This shell covers the front half of a round floor robot, passes every touch on to switches behind it, and lets the sensors look out. Sizes are from the robot's centre (x forward) and the floor. It moves 3 mm back. Behind it stand a camera with a face 72 mm wide at x = 160.5, 55 to 75 mm up, a lidar at x = 141 that scans the front half circle 46 to 53 mm up, and an edge sensor on the right at x = 31, 44 to 56 mm up. A side brush drive of 12.5 mm radius stands 112 ahead and 114 right, and rises to 40.5 mm. The top cover offers a ledge 89.2 mm up, outside a step of 153 mm radius. Two flat strips, 164 to 173.4 mm in radius and 22.3 to 24.6 mm up, join its foot. The robot hits furniture with 4 kg at 0.3 m/s. We need 300,000 a year.

The blow is ½ x 4 x 0.3² = 0.18 J, which a tough thin shell takes, so I mould it in ABS with a wall of 2.2 mm. Inside and outside lean 0.6 degrees the same way, and the wall keeps its thickness. At the top it turns inward as a band to 157 mm radius. That stiffens the half ring, hides the gap, and still clears the cover's step by 3.9 mm, more than the travel. At the foot a 3 mm lip stands out to 176.5 mm radius, so it meets furniture first; the strips fit inside it.

The lidar slot is 17 mm high and 198 mm wide, and widens upward in the middle for the camera. Two posts, about 1.6 mm wide, tie its edges together. One slide forms these windows and a second the edge sensor's. The side brush drive would cut through the wall, so a notch goes up to 41 mm there, with a lip round it to replace the lost stiffness.

The model, in build123d:

```python
"""Bumper."""

import math
from functools import cache
from build123d import *

DRAFT = 0.6
BODY_R = 172
LIP_R = 176.5
RIM_Z = 22.3
WALL_Z = 24.5
TOP_Z = 92
BUMPER_END_X = 4
BAND_R = 157
LIDAR_SLOT, CAMERA_SLOT = (99, 40, 57), (47, 76)  # half width, from, to
MULLIONS = (-74, 74)
EDGE_WINDOW = (12.5, 55, 30, 62)
SIDE_BRUSH = (112, -114)


def outline(points, r=0, grow=0):
    """A polygon, grown by so much, with its corners rounded: r for all, or a point's third number."""
    flat = [Vector(*p[:2]) for p in points]
    hand = math.copysign(1, sum(a.cross(b).Z for a, b in zip(flat, flat[1:] + flat[:1])))
    normals = [(b - a).normalized().cross(Vector(0, 0, hand)) for a, b in zip(flat, flat[1:] + flat[:1])]
    corners = [p + (a + b) * (grow / (1 + a.dot(b))) for p, a, b in zip(flat, normals[-1:] + normals, normals)]
    with BuildSketch() as sketch:
        Polygon(*corners[::int(hand)], align=None)
        for corner, point in zip(corners, points):
            if radius := point[2] if len(point) > 2 else r:
                fillet(sketch.vertices().sort_by_distance(corner)[0], radius)
    return sketch.sketch


def corners_of(x0, x1, y0, y1):
    return [(x0, y0), (x1, y0), (x1, y1), (x0, y1)]


def rect(x0, x1, y0, y1, r=0, grow=0):
    return outline(corners_of(x0, x1, y0, y1), r, grow)


PLANES = {"z": (Plane.XY, 1), "y": (Plane.XZ, -1), "x": (Plane.YZ, 1)}


def prisms(sketches, start, end, axis="z", draft=DRAFT, r=0):
    """Extrusions that have the sketch's size at start, and narrow toward end, where r rounds them."""
    plane, sign = PLANES[axis]
    solids = []
    for sketch in sketches if isinstance(sketches, list) else [sketches]:
        for face in sketch.faces():
            solid = Solid.extrude(face, (0, 0, sign * (end - start)))
            if draft:
                sides = [f for f in solid.faces() if f.bounding_box().size.Z > 0.01]
                solid = solid.draft(sides, Plane.XY, draft * math.copysign(1, sign * (end - start)))
            if r:
                solid = solid.fillet(r, max(solid.faces(), key=lambda f: abs(f.center().Z)).edges())
            solids.append(solid.moved(plane.location * Pos(0, 0, sign * start)))
    return solids


def revolved(profile, at=(0, 0), axis="z", span=(0, 360)):
    """A profile of (radius, place along the axis[, corner radius]) turned about that axis."""
    solid = Solid.revolve(outline(profile).face().moved(Plane.XZ.location), span[1] - span[0], Axis.Z).rotate(Axis.Z, span[0])
    return solid.moved({"z": Pos(*at), "y": Pos(at[0], 0, at[1]) * Rot(-90, 0, 0), "x": Pos(0, *at) * Rot(0, 90, 0)}[axis])


def turn(profile, at=(0, 0), axis="z", span=(0, 360), mode=Mode.ADD):
    add(revolved(profile, at, axis, span), mode=mode)


def front_windows():
    """Lidar slot and camera window, as one side core draws them forward."""
    (half, z0, z1), (camera_half, z2) = LIDAR_SLOT, CAMERA_SLOT
    right, left = MULLIONS
    middle = [(right + 1, z0), (left - 1, z0), (left - 1, z1), (camera_half, z1), (camera_half, z2), (-camera_half, z2), (-camera_half, z1), (right + 1, z1)]
    return prisms([outline(middle, 1), rect(-half, right - 1, z0, z1, 1), rect(left + 1, half, z0, z1, 1)], 135, 185, "x", -DRAFT)


def edge_window():
    return prisms(rect(*EDGE_WINDOW, 1.5), -158, -185, "y", -DRAFT)


def side_brush_notch(grow):
    profile = outline([(-40, 12), (40, 12), (18.5, 41, 4 + grow), (-18.5, 41, 4 + grow)], grow=grow)
    return prisms(profile, 150, 190, "x", 0)[0].rotate(Axis.Z, math.degrees(math.atan2(*SIDE_BRUSH[::-1])))


def bumper_ends(shift=0):
    """All that lies behind the bumper's two ends."""
    x = BUMPER_END_X + shift
    return prisms(outline([(-190, -1), (x - 1.3, -1), (x + 2, TOP_Z - 4), (x + 5, TOP_Z + 1), (-190, TOP_Z + 1)]), -190, 190, "y", 0)[0]


def bumper_inside(z):
    return BODY_R - 2.2 + (TOP_Z - 3 - z) * math.tan(math.radians(DRAFT))


@cache
def make_bumper():
    with BuildPart() as bumper:
        turn([(LIP_R, RIM_Z), (LIP_R - 0.1, RIM_Z + 2), (BODY_R + 0.65, 29.5, 6), (BODY_R, TOP_Z + 0.2, 2.5), (BAND_R, TOP_Z + 0.2), (BAND_R + 0.1, TOP_Z - 2),
              (bumper_inside(TOP_Z - 2), TOP_Z - 2, 0.8), (bumper_inside(WALL_Z + 0.1), WALL_Z + 0.1), (LIP_R - 3, WALL_Z + 0.1), (LIP_R - 2.9, RIM_Z)], span=(-90, 90))
        add(revolved([(BODY_R - 0.5, RIM_Z + 2.6), (LIP_R - 1.4, RIM_Z + 2.6), (LIP_R - 1.9, 50), (BODY_R - 0.5, 50)], span=(-70, -20)) & side_brush_notch(3))  # the lip runs round the notch
        add(side_brush_notch(0), mode=Mode.SUBTRACT)
        add(bumper_ends(), mode=Mode.SUBTRACT)
        add(front_windows() + edge_window(), mode=Mode.SUBTRACT)
    return bumper.part


result = make_bumper()
```
